A pool robot has to land on its wheels when someone drops it in, so each flank needs buoyancy high up: at least 0.6 N net from each block. The space is a bay in the shell. Take its inner bottom corner as datum, rounded to 14 mm radius, with a nearly upright wall and a nearly level floor. Two sloping posts stand across the bay, 58 mm apart at the floor and slightly more higher up. A cover closes the bay at 45°. Two ribs inside it, 32 mm apart and 16 mm long, pass 41.9 mm from the corner, measured along the diagonal. The block must not rattle or shift. Water fills the bay down to 3 m depth. Left and right bays are mirror images, and one shape should serve both; 120,000 a year.

I fill the corner with one block of closed-cell foam, which can't flood if it is nicked as a hollow float would. It is expanded in a shut mould, so it comes out with a skin and needs no cutting.

The section follows the bay: two legs of 45.5 and 48 mm, a 14 mm radius in the corner, and an arc bulging toward the cover. It is 57.5 mm long and slides between the posts. The volume is about 84 cm³, which lifts 0.83 N before the foam's own weight.

Along the diagonal the arc stands nearly 43 mm from the corner, and the cover's ribs pass at 41.9. They press in by 0.7 mm or a little more, and that holds the block without glue or screws.

This takes a stiff foam. Water at 3 m presses with 0.03 MPa, and a soft polyethylene foam, with a modulus of some 0.3 MPa, would shrink by more than the ribs press in and come loose. So the block is expanded polypropylene of 60 g/l. At a modulus of about 5 MPa it shrinks by 0.6%, which is under 0.3 mm in 43, and some 0.4 mm of the press is left. It weighs 5 g, or 0.05 N, so about 0.76 N of net lift remains at that depth, against the 0.6 N needed.

Both halves taper by 1° from the middle of the length, where the mould parts. The two ends are therefore alike, and the same block turned end for end fits the other flank.

The model, in OpenSCAD:

```openscad
// Float. The origin is the bay's corner, taken sharp, at the middle of the block's length: x runs out along the floor, y up the wall and z along the bay.

$fn = 96;

BAY_R = 14;
PANEL_BOSSES = [[-33, -22], [41, -22]];
BUTTRESS_W = 15;

length = PANEL_BOSSES[1][0] - PANEL_BOSSES[0][0] - BUTTRESS_W - 1.5;
taper = 1;
edge_r = 3;

floor_end = [45.5, -0.3];
face_mid = [31, 29.5];
wall_end = [-0.7, 48];

eps = 0.001;

function arc(centre, r, from, to, steps) =
    [for (i = [0:steps]) let (a = from + (to - from) * i / steps)
        centre + r * [cos(a), sin(a)]];

function angle(v) = atan2(v[1], v[0]);

// Centre of the circle through three points
function circle_centre(a, b, c) =
    let (u = b - a, v = c - a)
    a + [v[1] * (u * u) - u[1] * (v * v), u[0] * (v * v) - v[0] * (u * u)]
        / (2 * cross(u, v));

module section(inset = 0) {
    face_c = circle_centre(floor_end, face_mid, wall_end);
    floor_a = angle(floor_end);
    wall_a = angle(wall_end);
    bisector = (floor_a + wall_a) / 2;
    bay_c = BAY_R / sin((wall_a - floor_a) / 2) * [cos(bisector), sin(bisector)];

    offset(r = edge_r - inset) offset(delta = -edge_r)
        polygon(concat(
            arc(face_c, norm(floor_end - face_c),
                angle(floor_end - face_c), angle(wall_end - face_c), 64),
            arc(bay_c, BAY_R, wall_a + 90, floor_a + 270, 32)
        ));
}

// Widest at mid-length, drafted towards both ends
hull() {
    linear_extrude(eps, center = true) section();
    for (side = [0, 1])
        mirror([0, 0, side])
            translate([0, 0, length / 2 - eps])
                linear_extrude(eps) section(length / 2 * tan(taper));
}
```
